A visitor may rest a foot on the toe of our robot's shoe-shaped base, with up to 300 N. The toe is a formed plastic skin, 3 mm thick, too soft for that alone. Please design the support under the left toe.

Origin: floor, robot's middle; toes toward -y, left toward +x. The support stands on a steel plate, top at z 74 and 4 thick, with a 3.4 hole at (80, -270) for a tapping screw 2.9 x 13 from below. The skin's underside slopes from the toe's tip up to about z 144 at y -229.

Keep clear of a castor's nut, 15 across its corners and 12 high, at (126, -242), and of an opening in the skin that starts at y -216. 40 a year.

The top has to follow a curved skin, so I print it in PA12 powder and bond it in with a 0.15 mm glue line.

Three upright walls, each 4 mm thick, do the work. One runs across at y -231 to -227, from x 66 to 190, and stays 11 mm clear of the opening. Two run forward from it to the toe, at x 80 and 165, on either side of the castor's nut.

The cross wall is the tallest, at about 70 mm. Taken alone as a strip of 124 x 4 with E = 1700 MPa, it buckles at about 2.3 kN, against 300 N, and the other two walls brace it as well.

Round the screw stands a boss of 10 mm diameter and 16 high, with a 2.3 pilot hole 12 deep. The screw reaches 9 mm into it through the plate.

CAD program (build123d, mm):

```python
"""Toe rib left."""

import math
from functools import cache
from build123d import *

GLUE = 0.15
SHOE = ((60, 3, 232, -307, 182, 3.4), (76, 4, 231, -306, 180, 3.4), (95, 5, 229, -301, 175, 3.3), (115, 8, 226, -286, 167, 3.2), (135, 12, 222, -255, 155, 3.1),
        (155, 17, 217, -213, 142, 3), (180, 23, 210, -162, 122, 2.9), (205, 30, 202, -122, 96, 2.7), (228, 35, 194, -103, 72, 2.5), (246, 38, 188, -97, 60, 2.25), (260, 39, 186, -96, 57, 2.2))
HEEL, HEEL_FROM, HEEL_RUN, HEEL_W = 80, 60, 120, 240  # the shoe is drawn out backward from y = HEEL_FROM on, most toward x = 0
CHASSIS_Z, CHASSIS_T = 70, 4
DECK = CHASSIS_Z + CHASSIS_T
COVER_WALL = 3
COLLAR_Z = 246
BLOCK_H = 16
COVER_RIBS = {"Toe": ((80, -270), (((66, 190), (-231, -227)), ((78, 82), (-320, -227)), ((163, 167), (-320, -227)))),
              "Heel": ((125, 185), (((88, 145), (140, 144)), ((123, 127), (140, 260))))}  # screw, and the x and y of each wall
PILOT = 2.3
CUT, KEEP = Mode.SUBTRACT, Mode.INTERSECT


def even(rows):
    """Rows at even steps, on curves that pass through the given ones and never overshoot them."""
    rows = [(*r, 0)[:7] for r in rows]
    steps = [math.hypot(b[0] - a[0], max(abs(v - u) for u, v in zip(a[1:5], b[1:5]))) for a, b in zip(rows, rows[1:])]
    rates = [[(v - u) / h for u, v in zip(a, b)] for a, b, h in zip(rows, rows[1:], steps)]
    slopes = [rates[0], *([2 * p * q / (p + q) if p * q > 0 else 0 for p, q in zip(a, b)] for a, b in zip(rates, rates[1:])), rates[-1]]
    out, count = [], min(max(round(sum(steps) / 15), 10), 24)
    for i in range(count):
        s, k = i * sum(steps) / (count - 1), 0
        while k < len(steps) - 1 and s > steps[k]:
            s, k = s - steps[k], k + 1
        t, h = s / steps[k], steps[k]
        out.append([(1 + 2 * t) * (1 - t) ** 2 * a + t * (1 - t) ** 2 * h * p + t * t * (3 - 2 * t) * b + t * t * (t - 1) * h * q for a, b, p, q in zip(rows[k], rows[k + 1], slopes[k], slopes[k + 1])])
    return out


def section(row, mid, count, crowd):
    """Points round one row: widest at y = mid, drawn in by its waist at x = 0, where crowd sets them closer."""
    z, x0, x1, y0, y1, n, waist = row
    mid, points = (y0 + y1) / 2 if mid is None else mid, []
    for k in range(count):
        t = math.pi / 2 + 2 * math.pi * (k + 0.5) / count
        c, s = math.cos(t + crowd * math.sin(2 * t)), math.sin(t + crowd * math.sin(2 * t))
        r = (abs(c) ** n + abs(s) ** n) ** (-1 / n)
        x = (x1 - x0) / 2 * r * c
        points.append(Vector((x0 + x1) / 2 + x, mid + (y1 - mid if s > 0 else mid - y0) * r * s * (1 - waist / (1 + (x / 26) ** 2)), z))
    return points


def hoop(points):
    return Wire([Edge.make_spline(points, periodic=True, parameters=list(range(len(points) + 1)))])


def heeled(p):
    """A point of the base, drawn out with the heel."""
    return p + Vector(0, HEEL * (math.cos(math.pi / 2 * p.X / HEEL_W) * max(p.Y - HEEL_FROM, 0) / HEEL_RUN) ** 2)


@cache
def skin(rows, inset=0.0, mid=None, count=24, crowd=0.0, heel=False):
    """A smooth solid through rows, with its surface moved in by inset."""
    rings, wires = [[heeled(p) if heel else p for p in section(r, mid, count, crowd)] for r in even(rows)], []
    for k, ring in enumerate(rings):
        below, above = rings[max(k - 1, 0)], rings[min(k + 1, len(rings) - 1)]
        points = [p - (ring[(i + 1) % count] - ring[i - 1]).cross(above[i] - below[i]).normalized() * inset for i, p in enumerate(ring)]
        if k in (0, len(rings) - 1):
            level = sum(p.Z for p in points) / count
            points = [Vector(p.X, p.Y, level) for p in points]
        wires.append(hoop(points))
    return Solid.make_loft(wires)


def shoe(inset=0.0):
    return skin(SHOE, inset, None, 32, heel=True)


def slab(x=(-600, 600), y=(-600, 600), z=(-600, 1600)):
    """A block between the given faces; those left out lie far away."""
    return Solid.make_box(abs(x[1] - x[0]), abs(y[1] - y[0]), abs(z[1] - z[0]), Plane((min(x), min(y), min(z))))


def rod(d, a, b):
    """A round bar or hole from point a to point b."""
    way = Vector(b) - Vector(a)
    return Solid.make_cylinder(d / 2, way.length, Plane(a, z_dir=way))


def holes(d, spots, z=(-100, 100)):
    return [rod(d, (x, y, z[0]), (x, y, z[1])) for x, y in spots]


@cache
def cover_rib(end):  # bonded into the shoe cover, it takes a foot's weight down to the chassis
    screw, walls = COVER_RIBS[end]
    with BuildPart() as rib:
        add([slab(x, y, (DECK, COLLAR_Z)) for x, y in walls] + holes(10, [screw], (DECK, DECK + BLOCK_H)))
        add(shoe(COVER_WALL + GLUE), mode=KEEP)
        add(holes(PILOT, [screw], (DECK, DECK + 12)), mode=CUT)
    return rib.part


result = cover_rib('Toe')
```
